Inside a robot joint this bridge holds a bearing and a circuit board above the brake. From the motor bell's end face and the joint's axis, in mm:

- Bell: 129 diameter; M3 threads at (±9, ±58.5); 3 mm dowels at (0, ±58.5), standing 5 high.
- Brake beneath: 100 diameter, 24 high.
- Encoder board: fills heights 40 to 41.6; M3 screws from below at (0, ±33.5).
- Cable tube bearing: 37 outside, 4 wide, starts at 41.6; the 30 tube ends 1 beyond it, and its cables run on through.
- Drive board: underside at 53.6, on M3 standoffs 6 high at (38.2, 45.6), (−59.5, 0), (−29.8, −51.5), (±13.25, −26), (44, 6.25), (44, −20.25), (44, −41.75). Some also anchor cables.
- Its hot field, 50 x 36, centred at (−4, 39), must lose heat to the bell through 0.8 of filler.
- 300 a year.

Heat and bearing position both favour one solid piece, so it is milled from 6061 plate in two set-ups. Two legs stand on the bell's rim and leave 4 mm beside the brake. Each has about 500 mm² of section and is 41.6 mm long, so it costs about 0.5 K per watt. The hot field lies beside one of them; to reach the other, heat crosses some 75 mm of plate, which costs another 0.75. Together the two ways cost about 0.36 K per watt.

The plate between them is 6 mm thick: 4 mm for the bearing and a 2 mm lip that stops it. Under the hot field a pad rises 5.2 mm further, to leave exactly the 0.8 mm for filler.

Two round dowel holes 117 mm apart would need a spacing tighter than milling holds. One is therefore round, and the other is a slot, 3.02 x 4 mm, along their line. The M3 fixing screws sit in deep counterbores, so their heads bear 39 mm above the bell. Ten tapped holes take the standoffs and the encoder board.

The part in CadQuery (millimetres):

```python
"""Large carrier."""

import math
import cadquery as cq

CLEAR = {3: 3.4}
COUNTERBORE = {3: 6}
PILOT_PLAY = 0.02
BOARD_T = 1.6
SPACER = 6
FILLER = 0.8
BEARING_W, TUBE_BEARING_W, SEAL_W, SHIELD_WEB, BELL_END = 7, 4, 5, 2, 12
CLAMP_LAND = 3

# carrier
plate, leg, inset, screws, screw, dowel, slot_length, corner = 6, 10.5, 6, 18, 3, (3, 10), 4, 6

# joint; z runs from the neck's end to the cap, and the branch points along +x
face, proud, depth = 9, 32, 44
motor_od, motor_stack, overhang = 115, 50, 6.5
tube, tube_bearing, headroom = (32, 27), (30, 37), 40
land_at, land_size = (-4, 39), (50, 36)
pillar_angles, hub, edge = (50, 180, 240), 26, 44
LARGE = {"spread": 7, "wire": 6.5}
MEDIUM = {"spread": 5.25, "wire": 5}
OUTLETS = [(LARGE, -7), (MEDIUM, -31)]

seat = face + proud
back = seat + depth
shield = back + SEAL_W + SHIELD_WEB + BEARING_W
stack = shield + overhang + 2.5
roof = stack + motor_stack + overhang + 5
deck = roof + BELL_END
bell = motor_od / 2 + 7
reader = deck + headroom
carrier = reader + BOARD_T  # the underside of its plate
board = carrier + plate + SPACER
top = board - FILLER


def polar(r, angle):
    return r * math.cos(math.radians(angle)), r * math.sin(math.radians(angle))


def corners(wide, high, x=0, y=0):
    return [(x + u * wide / 2, y + v * high / 2) for u, v in ((1, 1), (-1, 1), (-1, -1), (1, -1))]


def clamp_span(size):
    return size["spread"] + size["wire"] / 2 + CLAMP_LAND


def clamp_screws():
    """The clamps on the board, for the harness through the hub and for those at its edge."""
    points = [(side * clamp_span(LARGE), -hub) for side in (-1, 1)]
    points += [(edge, y + side * clamp_span(size)) for size, y in OUTLETS for side in (-1, 1)]
    return sorted({(round(x, 2), round(y, 2)) for x, y in points})


def pillars():
    """Near the carrier's rim and under each clamp, so that a harness pulls on the carrier."""
    return [polar(bell - 5, a) for a in pillar_angles] + clamp_screws()


def reader_screws():
    return [(0, side * (tube[0] / 2 + 17.5)) for side in (-1, 1)]


def carrier_seat():
    """Height at which the carrier's screws bear, and their length."""
    length = headroom + 5
    return deck + length - 2 * screw, length


def land():
    """The field under the board's transistors and shunts."""
    return (
        cq.Workplane("XY", origin=(*land_at, board - SPACER))
        .rect(*land_size)
        .extrude(SPACER - FILLER)
        .edges("|Z")
        .fillet(corner)
    )


def make_carrier():
    """A bridge over brake and code rings. It holds the cable tube's bearing and the reader, and leads the drive board's heat into the bell.

    The bell's end face lies at z = deck, which is 181.5 in the large joint.
    """
    seat = tube_bearing[1] / 2
    hole, slot = [(0, side * (bell - inset)) for side in (-1, 1)]

    gap = cq.Workplane("XY", origin=(0, 0, deck)).rect(2 * bell, 2 * (bell - leg)).extrude(carrier - deck)
    bore = (
        cq.Workplane("XZ")
        .polyline([(0, carrier), (seat + 0.3, carrier), (seat, carrier + 0.3), (seat, carrier + TUBE_BEARING_W),
                   (seat - 1, carrier + TUBE_BEARING_W), (seat - 1, top), (0, top)])
        .close()
        .revolve(360, (0, 0, 0), (0, 1, 0))
    )
    # one dowel places it; the other only clocks it, in a slot along their line
    dowels = (
        cq.Workplane("XY", origin=(0, 0, deck))
        .pushPoints([hole])
        .circle(dowel[0] / 2)
        .pushPoints([slot])
        .slot2D(slot_length, dowel[0] + PILOT_PLAY, 90)
        .extrude(dowel[1] / 2 + 2)
    )
    threads = (  # M3
        cq.Workplane("XY", origin=(0, 0, carrier))
        .pushPoints(pillars() + reader_screws())
        .circle(1.5)
        .extrude(top - carrier)
    )

    return (
        cq.Workplane("XY", origin=(0, 0, deck))
        .circle(bell)
        .extrude(board - SPACER - deck)
        .cut(gap)
        .union(land())
        .cut(bore)
        .copyWorkplane(cq.Workplane("XY", origin=(0, 0, top)))
        .pushPoints(corners(screws, 2 * (bell - inset)))
        .cboreHole(CLEAR[screw], COUNTERBORE[screw], top - carrier_seat()[0])
        .cut(dowels)
        .cut(threads)
    )


result = make_carrier()
```
